A flooded thruster motor needs 3,000 shafts a year to tie its turning cap to a thrust bearing in the fixed base, under 195 N either way in salt water; motor torque goes to the propeller through the cap instead. Forward from the bracket's face, which the shaft may not pass, the bearing's 8 mm inner ring lies at 4 to 11 mm, held from behind by a 1.5 mm washer and an 8 × 0.8 mm DIN 471 circlip. The cap stops against the shaft at 80 mm, grips it in a 7.97 mm bore up to its end face at 92 mm, and has an M4 set screw at 88 mm. Between them the shaft runs in an 11.5 mm bore that sealed bearings close at both ends, so that trapped air and salt need a way out.

Type 316 needs no coating, though salt water left standing in its crevices can still pit it. The shaft is turned from bar, and its two 8 mm journals are ground to h6.

A 10 mm body, 69 mm long, stands between bearing and cap. Its two shoulders set the cap's distance from the base without shims, and it clears the surrounding bore by 0.75 mm. Against the inner ring, whose bore has a corner of at least 0.3 mm, it has at most 20.5 mm², or about 9.5 MPa at 195 N.

The other way, the circlip's groove of 7.6 mm diameter offers 4.9 mm², or 40 MPa. A relief of the same size at the bearing's shoulder lets the ring seat squarely.

A 3 mm hole, 15 mm deep from the rear end, meets a 2.5 mm cross hole just in front of the bearing. It vents, drains and rinses the closed bore. The set screw lands on a flat 0.5 mm deep and 5 mm long. The shaft is 91.5 mm long, flush with the cap and 0.5 mm inside the bracket's face.

CAD program (CadQuery, mm):

```python
"""Shaft. Its body stands between the rear bearing and the cap, and so sets the running gap; z = 0 is the rear end."""

import math
import cadquery as cq

BASE_L = 10.5
RUNNING_GAP = 0.5
TUBE_L = 62
CAP_L = 12
HUB_L = 7
SHAFT_D = 8
SET_ABOVE_FACE = 3
TUBE_AT = BASE_L + RUNNING_GAP
CAP_AT = TUBE_AT + TUBE_L
FACE_AT = CAP_AT + CAP_L
NOSE_AT = FACE_AT + HUB_L
SMALL_LEAD_IN = 0.3
ROOT_R = 0.4
CARBIDE_POINT = 140
REAR_BEARING_L = 7
FRONT_BEARING_L = 5
REAR_BEARING_AT, FRONT_BEARING_AT = 4, 74
REAR_SHOULDER_AT = REAR_BEARING_AT + REAR_BEARING_L
FRONT_SHOULDER_AT = FRONT_BEARING_AT + FRONT_BEARING_L
GROOVE_D, GROOVE_W, CIRCLIP_T = 7.6, 0.9, 0.8  # DIN 471 for 8 mm
WASHER_T = 1.5
END_PLAY = 0.05  # 0.02 to 0.3 over all tolerances, with no shims
WASHER_AT = REAR_BEARING_AT - WASHER_T
GROOVE_AT = WASHER_AT - CIRCLIP_T - END_PLAY
WELL_L = 1
SHAFT_BODY_D = 10
SHAFT_AT = 0.5
FLAT_L = 5
FLAT_DEPTH = 0.5
FLUSH_D, FLUSH_DEPTH, CROSS_HOLE_D, CROSS_HOLE_AT = 3, 15, 2.5, 14  # they vent, drain and rinse the bore round the shaft
SEAT_DEPTH = FRONT_SHOULDER_AT - CAP_AT
WELL_DEPTH = SEAT_DEPTH + WELL_L
SHAFT_L = NOSE_AT - SHAFT_AT
SHAFT_BODY_TO = CAP_AT + WELL_DEPTH
SET_SCREW_AT = FACE_AT + SET_ABOVE_FACE


def point_length(d, angle):
    return d / 2 / math.tan(math.radians(angle / 2))


rear, front = REAR_SHOULDER_AT - SHAFT_AT, SHAFT_BODY_TO - SHAFT_AT
body = cq.Workplane("XY", origin=(0, 0, rear)).circle(SHAFT_BODY_D / 2).extrude(front - rear)
shaft = (
    cq.Workplane("XY")
    .circle(SHAFT_D / 2)
    .extrude(SHAFT_L)
    .faces("<Z or >Z")
    .edges()
    .chamfer(SMALL_LEAD_IN)
    .union(body)
    .faces(cq.selectors.NearestToPointSelector((0, 0, front)))
    .edges(cq.selectors.RadiusNthSelector(0))
    .fillet(ROOT_R)
)

# The circlip's groove, and the same as a relief at the bearing's shoulder
for z in (GROOVE_AT - SHAFT_AT, rear - GROOVE_W):
    groove = cq.Workplane("XY", origin=(0, 0, z)).circle(SHAFT_D).circle(GROOVE_D / 2).extrude(GROOVE_W)
    shaft = shaft.cut(groove)

# Flushing way; the press jig's pin clocks the flat to the set screw by the cross hole
flush = (
    cq.Workplane("XZ")
    .polyline([
        (0, 0),
        (FLUSH_D / 2, 0),
        (FLUSH_D / 2, FLUSH_DEPTH),
        (0, FLUSH_DEPTH + point_length(FLUSH_D, CARBIDE_POINT)),
    ])
    .close()
    .revolve(360, (0, 0), (0, 1))
)
cross_hole = (
    cq.Workplane("YZ", origin=(0, 0, CROSS_HOLE_AT - SHAFT_AT))
    .circle(CROSS_HOLE_D / 2)
    .extrude(SHAFT_BODY_D, both=True)
)
flat = cq.Workplane("XY", origin=(SHAFT_D / 2 - FLAT_DEPTH, 0, SET_SCREW_AT - SHAFT_AT)).box(
    SHAFT_D, SHAFT_D, FLAT_L, centered=(False, True, True)
)

result = shaft.cut(flush).cut(cross_hole).cut(flat)
```
